Carries the bearings, brake and end stop of a hand-moved arm's shoulder. Distances run from the column's seat toward the arm.

- Column: bore 108 mm, eight M5 threads on a 118 mm circle, the first 22.5° from straight forward.
- Two ball bearings 50 × 72 × 12, at 3 to 15 and 73 to 85 mm.
- Brake, 106 mm in diameter, 45 N m: it sits inside the column, its face 4 mm behind the seat. Four M4 threads on a 98 mm circle, the first 45° from straight forward; its screws come from the arm's side.
- Arm flange: 89 mm in diameter, from 87 to 95 mm. Its rim has a 120° notch down to radius 33, whose middle points straight forward when the arm is upright. The arm must stop at ±45° from upright.
- Stop shroud: a ring 90.1 mm inside and 95 mm outside, from 73 to 94.3 mm, glued on the housing's 90 mm barrel. It keeps fingers and drape out of the notch.
- Loads: about 580 N of arm, centred 94 mm beyond the outer bearing's middle; 136 N m at the stop.
- Draped in use, wiped between operations.
- 200 a year.

Both bearing seats must share one axis, so the part is turned, from 6061 tube; holes and stop are milled afterwards.

The bearings' middles are 70 mm apart. The outer one carries 580 × (94 + 70) / 70 = 1.36 kN. Between them the bore narrows to 67 mm and gives both outer rings a shoulder.

A 7 mm flange takes the M5 screws, and a 4 mm pilot centres the housing in the column. The brake's screws pass through both. Their 7 mm heads reach in to radius 45.5, so the 90 mm barrel is waisted to 86 mm beside them.

At the mouth a lug is left standing, 30° wide and 7 mm high. In a 120° notch it allows 90° of travel, ±45°. At the stop it takes 136 / 0.0405 = 3.4 kN on about 8 × 6 mm, or 70 MPa, well under the alloy's yield.

The model, in CadQuery:

```python
"""Shoulder housing. The column's seat lies at z = 131, and the arm toward lower z; x points straight forward."""

import math
import cadquery as cq

SHOULDER_SEAT, SHOULDER_PILOT, SHOULDER_FLANGE, SHOULDER_PCD, SHOULDER_BARREL = 131, 108, 129, 118, 90
SHOULDER_WAIST = (86, 60)  # makes room for the heads of the brake's screws: diameter, start
SHOULDER_BEARINGS = (46, 116)
SHOULDER_LUG = (15, 7)
HUB_HALF = 36
CLEARANCE = {2: 2.4, 2.5: 2.9, 3: 3.4, 4: 4.5, 5: 5.5, 6: 6.6, 8: 9, 10: 11}  # ISO 273
BEARINGS = {"6803": (17, 26, 5, 19.9), "6804": (20, 32, 7, 23.8), "6905": (25, 42, 9, 30.5), "6008": (40, 68, 15, 49), "6910": (50, 72, 12, 57)}  # bore, outside, width, inner ring
BRAKES = {"swivel": (50, 116, 140, 128, 6, 6, 26, 6, 44, 14), "shoulder": (40, 106, 0, 98, 4, 10, 21, 5, 36, 12), "elbow": (25, 86, 0, 74, 4, 10, 18, 7, 35, 5), "image": (17, 42, 54, 48, 2, 2, 10, 2, 18, 0)}
RING_PRESS = 0.01


def polar(radius, angle):
    return radius * math.cos(math.radians(angle)), radius * math.sin(math.radians(angle))


def ring_seat(bearing):
    """Diameter and width of the seat of a bearing's outer ring."""
    return BEARINGS[bearing][1] - RING_PRESS, BEARINGS[bearing][2]


SHOULDER_MOUTH = HUB_HALF + 9


def shoulder_housing_blank():
    """Carries the bearings and the brake of the arm's shoulder"""
    outside, width = ring_seat("6910")
    start, end, flange = SHOULDER_MOUTH - SHOULDER_LUG[1], SHOULDER_SEAT + 4, SHOULDER_SEAT - 7
    seat, barrel, waist = outside / 2, SHOULDER_BARREL / 2, SHOULDER_WAIST[0] / 2
    rim, pilot = SHOULDER_FLANGE / 2, (SHOULDER_PILOT - 0.06) / 2
    return (
        cq.Workplane("XZ")
        .moveTo(seat, SHOULDER_MOUTH + 0.5)
        .lineTo(seat + 0.5, SHOULDER_MOUTH)
        .lineTo(seat + 0.5, start)
        .lineTo(barrel - 0.5, start)
        .lineTo(barrel, start + 0.5)
        .lineTo(barrel, SHOULDER_WAIST[1])
        .lineTo(waist, SHOULDER_WAIST[1] + 6)
        .lineTo(waist, flange - 1)
        .tangentArcPoint((waist + 1, flange), relative=False)
        .lineTo(rim - 1, flange)
        .lineTo(rim, flange + 1)
        .lineTo(rim, SHOULDER_SEAT - 0.5)
        .lineTo(rim - 0.5, SHOULDER_SEAT)
        .lineTo(pilot, SHOULDER_SEAT)
        .lineTo(pilot, end - 0.5)
        .lineTo(pilot - 0.5, end)
        .lineTo(seat + 0.5, end)
        .lineTo(seat, end - 0.5)
        .lineTo(seat, SHOULDER_BEARINGS[1])
        .lineTo(seat - 2.5, SHOULDER_BEARINGS[1])
        .lineTo(seat - 2.5, SHOULDER_BEARINGS[0] + width)
        .lineTo(seat, SHOULDER_BEARINGS[0] + width)
        .close()
        .revolve(360, (0, 0), (0, 1))
    )


def round_the_lug():
    """What is milled off the housing's mouth, to leave the stop lug."""
    inner, outer = SHOULDER_BARREL / 2 - 10, SHOULDER_BARREL / 2 + 1
    start, end = SHOULDER_LUG[0], 360 - SHOULDER_LUG[0]
    return (
        cq.Workplane("XY", origin=(0, 0, SHOULDER_MOUTH))
        .moveTo(*polar(outer, start))
        .threePointArc((-outer, 0), polar(outer, end))
        .lineTo(*polar(inner, end))
        .threePointArc((-inner, 0), polar(inner, start))
        .close()
        .extrude(-SHOULDER_LUG[1])
    )


flange_face = cq.Workplane("XY", origin=(0, 0, SHOULDER_SEAT - 7))
shoulder_screws = flange_face.polarArray(SHOULDER_PCD / 2, 22.5, 360, 8).circle(CLEARANCE[5] / 2).extrude(7)
shoulder_brake_screws = flange_face.polarArray(BRAKES["shoulder"][3] / 2, 45, 360, 4).circle(CLEARANCE[4] / 2).extrude(11)

result = (
    shoulder_housing_blank()
    .cut(round_the_lug())
    .cut(shoulder_screws)
    .cut(shoulder_brake_screws)
)
```
